- One of these lies at each end of a stack of disc springs inside a spindle shaft and carries the end disc.
- The discs are 15 mm outside and 8.2 mm inside. Each end disc stands on its outer rim.
- Around the seat is a 15.3 mm bore; through it runs an 8.1 mm drawbar.
- The front seat rests on the floor of the bore, which is flat from 8.5 mm outwards. The drawbar slides 4 mm through it.
- The rear seat rests on a screwed abutment whose face is flat only from 7 to 14.65 mm diameter. It travels with the drawbar.
- Load: 1,300 N, rising to 1,690 N at each of one million tool changes.
- It turns with the shaft at 24,000 rpm, in grease.
- 3,000 a year.

A disc spring on its outer rim presses along a line: 1,690 / (π × 15) = 36 N per mm, a million times over. A soft face would wear into a groove, so the seat is bearing steel, turned, hardened and ground.

The outside is 15.25 mm and its edge under the disc is left unbroken. The flat face then reaches 0.12 mm past the disc's rim. A chamfer of 0.3 mm there would end the flat at 14.65 mm, and the 15 mm rim would hang over it. The abutment has just that fault, and the rear seat bridges it. At 3 mm thick, it hardly bends over an overhang of less than 0.2 mm.

The other three edges have a chamfer of 0.3 mm. A boring tool leaves a radius in the corner of the shaft's bore. If that is 0.2 mm, a front seat with a sharp edge there would stand on that edge, 0.1 mm off the floor. The chamfer clears a radius of up to 0.3 mm, and the shaft's designer is asked to allow no more. Hard, sharp edges in the seat's bore would also scrape the drawbar. The face with the chamfered outer edge goes away from the disc; its overhang is then the same as at the abutment.

The bore is 8.2 mm, which lets the drawbar slide with 0.05 mm a side. The outside has half that play in the shaft, so the ring stays nearly central at speed.

The model, in build123d:

```python
"""Spring seat. A hard face under the whole rim of each end disc."""

from build123d import *

SLIP = 0.05
STACK_BORE = 15.3
SPRING_SEAT_L = 3
DISC_BORE = 8.2


def section(*points):
    """Half section through the axis, from (diameter, z) corners."""
    with BuildSketch(Plane.XZ) as sketch:
        Polygon(*[(d / 2, z) for d, z in points], align=None)
    return sketch.sketch


def turned(*rows, mode=Mode.ADD):
    """Revolves rows of (diameter, z) or (diameter, from, to)."""
    points = [(d, z) for d, *places in rows for z in places]
    revolve(section((0, points[0][1]), *points, (0, points[-1][1])), Axis.Z, mode=mode)


def bored(*rows):
    turned(*rows, mode=Mode.SUBTRACT)


bore = DISC_BORE
d = STACK_BORE - SLIP
length = SPRING_SEAT_L
edge = 0.3  # chamfers

with BuildPart() as p:
    turned((d - 2 * edge, 0), (d, edge, length))  # the disc lies on the face at z = length, whose outer edge stays sharp
    bored((bore + 2 * edge, 0), (bore, edge, length - edge), (bore + 2 * edge, length))

result = p.part
```
